Dust and splashes must be kept out of the joint between a servo's aluminium flange and its plastic rear housing, at up to about 80 °C. The housing's rim is 2 mm wide and 42.6 × 78.6 mm outside, with R14.3 corners and ends crowned to R60.3; hard stops at four screws, on 37.4 × 75 mm, hold it 1.3 mm from the flange, and these stops, 5 mm across, lie just outside the rim's corners. An aluminium block of 36.5 × 72.5 mm, with R11.25 corners and ends crowned to R57.25, stands through the opening, and the slim plastic lugs at the screws must not be bent by the seal's push; 3,000 are needed a year.

The gap is fixed by stops, so the seal has to fill it with little force. Solid rubber squeezed far enough to take up moulding errors would push hard on the plastic lugs. Closed-cell silicone sponge is soft and stands the heat.

The sheet is 2 mm thick. Closed to 1.3 mm it is squeezed by 0.7 / 2 = 35%, which leaves spring in hand where the rim is low.

The ring follows the rim's outside and is 3 mm wide, so the whole 2 mm rim lands on it. Its opening is 36.6 × 72.6 mm, only 0.05 mm a side larger than the block: the block holds the soft ring in place while the housing goes on, with no glue or pegs. It stays inside the four stops, so it needs no screw holes. A steel-rule die cuts opening and outline in one stroke.

The model, in CadQuery:

```python
"""Gasket."""

import cadquery as cq

CASE_W, CASE_L, CASE_CORNER, CASE_CROWN = 42, 78, 14, 60
GASKET_T = 2
GASKET_W = 3
BAND_OUT = 0.3


def case_outline(inset=0):
    """Straight sides, crowned ends and large corners, set in by inset."""
    outline = cq.Workplane("XY").rect(CASE_W - 2 * inset, 2 * CASE_L).extrude(GASKET_T)
    for end in (1, -1):
        crown = (
            cq.Workplane("XY")
            .center(0, end * (CASE_L / 2 - CASE_CROWN))
            .circle(CASE_CROWN - inset)
            .extrude(GASKET_T)
        )
        outline = outline.intersect(crown)
    return outline.edges("|Z").fillet(CASE_CORNER - inset)


gasket = case_outline(-BAND_OUT).cut(case_outline(GASKET_W - BAND_OUT))

result = gasket
```
